- Joins a swivel castor to a corner of a machine's welded angle frame.
- Datum: the castor's swivel axis.
- Above the pad, the long rail's ledge covers everything from 12 to 52 mm outward, toward front or rear. The side rail's ledge starts 40 mm sideways.
- The castor's plate is 64 × 92 mm and 3 mm thick, with the 92 mm running front to rear. Four M8 × 12 bolts on 45 × 74 mm come from below, each with a 1.6 mm washer. The outer two lie under the long rail, so nothing can be reached above them.
- The machine weighs up to 200 kg. On an uneven floor two castors may carry it all: 1 kN each. The wheel touches the floor 38 mm from the swivel axis, in any direction.
- Wet tiled floors, wiped daily.
- 2,400 a year.

Two of the castor's four bolts end under the frame rail, where no nut can go. The pad therefore carries the threads itself, and their length sets its thickness. A 12 mm bolt, less 1.6 mm of washer and 3 mm of castor plate, enters by 7.4 mm. In an 8 mm pad that gives nearly a full diameter of thread, and the bolt stops 0.6 mm short of the rail.

Bending is worst with the wheel trailing inward. The load then acts 38 + 12 = 50 mm from the rail's edge: 1,000 N × 50 mm / (110 × 8²/6) = 43 MPa, which S235 carries easily.

The plate measures 110 × 100 mm. That puts 38 mm of it under the long rail and 15 mm under the side rail, so it can be welded to both and ties the corner together.

It is laser-cut with 6 mm corners, tapped in a jig, and powder coated with the frame. Plugs keep the powder out of the four threads, where it would jam the bolts.

The part in FreeCAD (millimetres):

```python
"""Castor pad."""

import FreeCAD as App
import Part
from FreeCAD import Vector

PAD = (110, 100, 8)
PAD_R = 6
CASTOR_HOLES = (45, 74)
M8 = (8, 1.25)
BOTH = (-1, 1)


def corners(width, depth):
    return [Vector(x * width / 2, y * depth / 2, 0) for x in BOTH for y in BOTH]


def drill(shape, diameter, depth, starts):
    return shape.cut([Part.makeCylinder(diameter / 2, depth, start) for start in starts])


def rounded(width, height, thickness, radius):
    """A plate centred on the origin, with its upright edges rounded."""
    plate = Part.makeBox(width, height, thickness, Vector(-width / 2, -height / 2, 0))
    upright = [e for e in plate.Edges if e.BoundBox.ZLength > thickness / 2]
    return plate.makeFillet(radius, upright)


part = rounded(*PAD, PAD_R)
part = drill(part, M8[0], PAD[2], corners(*CASTOR_HOLES))

result = part
Part.show(result)
```
